- Closes the top of a robot's upper arm and keeps the servo inside from lifting.
- Datum: the servo's axis z, its horn face z = 0; y rearward.
- Arm rim at z = -8: 50 mm wide, from y = -19 to 41, with 4.5 mm front and 12 mm rear corner radii. Pilots for 2.9 mm tapping screws at x = ±20, y = -4 and 26; their heads are 2.4 mm high.
- The servo's raised cover also ends at z = -8. It is 16 mm wide and runs back to y = 25.
- The horn, 20 mm across and 3 mm thick, turns 90° each way. A flat bracket turns with it, underside at z = -1.
- A knock on the arm tilts the horn, and the servo's bearings shouldn't take all of it.
- Two per robot, 20 a year.

This is a plate with a ring on it, printed flat in PLA with the ring up, so it needs no support.

The plate follows the arm's outline and is 3.6 mm thick. Screw heads on it end 1 mm below the turning bracket. Its underside bears on the servo's cover in a 16 mm wide strip behind the horn. Four screws hold it down.

The hole is 20.6 mm, 0.3 mm clear of the horn all round. A collar of 25 mm outside diameter stands round it up to z = -1.3, which leaves 0.3 mm under the bracket. In normal running nothing touches. Under a knock the horn meets the hole and the bracket meets the collar, so the arm's shell takes part of the load instead of the servo's bearings.

A 22 x 16 mm window lies behind the collar.

The part in FreeCAD (millimetres):

```python
"""Twist cap. Holds the twist servo down; its collar catches the horn and the bracket under a knock."""

import FreeCAD as App
import Part
from FreeCAD import Vector

M3_CLEAR = 3.4
FIT = 0.3
COVER_TOP = 8
HORN_D = 20
HORN_RECESS = 1
UPPER_FRONT = -19
UPPER_R = 4.5
UPPER_END = -116
UPPER_ROWS = [(-COVER_TOP, 25, 41, 12), (-20, 25, 41, 12), (-32, 25, 40, 12), (-44, 24.5, 37, 12), (-56, 23.5, 28, 11), (-68, 22.5, 17, 8),
              (-80, 22.5, 11, 5.5), (-92, 22.5, 9.5, 4.5), (-104, 22, 9, 4), (UPPER_END, 21, 9, 4)]
CAP_T = 3.6
CAP_COLLAR_D = 25
CAP_COLLAR_TOP = HORN_RECESS + FIT
CAP_BEVEL = 0.8
CAP_SCREWS = [(x, y) for x in (-20, 20) for y in (-4, 26)]


def section(z, x0, x1, y0, y1, front_r, rear_r):
    corners = [
        (x1 - rear_r, y1 - rear_r, rear_r, 0),
        (x0 + rear_r, y1 - rear_r, rear_r, 90),
        (x0 + front_r, y0 + front_r, front_r, 180),
        (x1 - front_r, y0 + front_r, front_r, 270),
    ]
    arcs = [Part.makeCircle(r, Vector(x, y, z), Vector(0, 0, 1), a, a + 90) for x, y, r, a in corners]
    edges = []
    for arc, following in zip(arcs, arcs[1:] + arcs[:1]):
        edges += [arc, Part.makeLine(arc.valueAt(arc.LastParameter), following.valueAt(following.FirstParameter))]
    return Part.Face(Part.Wire(edges))


def upper_section(row):
    z, half, rear, rear_r = row
    return section(z, -half, half, UPPER_FRONT, rear, UPPER_R, rear_r)


cap = upper_section(UPPER_ROWS[0]).extrude(Vector(0, 0, CAP_T))
cap = cap.makeChamfer(CAP_BEVEL, [e for e in cap.Edges if abs(e.CenterOfMass.z + COVER_TOP - CAP_T) < 0.01])

collar = Part.makeCylinder(CAP_COLLAR_D / 2, COVER_TOP - CAP_COLLAR_TOP, Vector(0, 0, -COVER_TOP))
cap = cap.fuse(collar).removeSplitter()
cap = cap.cut(Part.makeCylinder(HORN_D / 2 + FIT, COVER_TOP + 1, Vector(0, 0, -COVER_TOP - 1)))
rims = [e for e in cap.Edges if isinstance(e.Curve, Part.Circle) and abs(e.Curve.Radius - HORN_D / 2 - FIT) < 0.01]
cap = cap.makeChamfer(0.4, rims)

screws = [Part.makeCylinder(M3_CLEAR / 2, COVER_TOP + 1, Vector(x, y, -COVER_TOP - 1)) for x, y in CAP_SCREWS]
window = section(0, -11, 11, 18, 34, 4, 4).extrude(Vector(0, 0, -COVER_TOP - 1))
cap = cap.cut(screws + [window])

result = cap.removeSplitter()
Part.show(result)
```
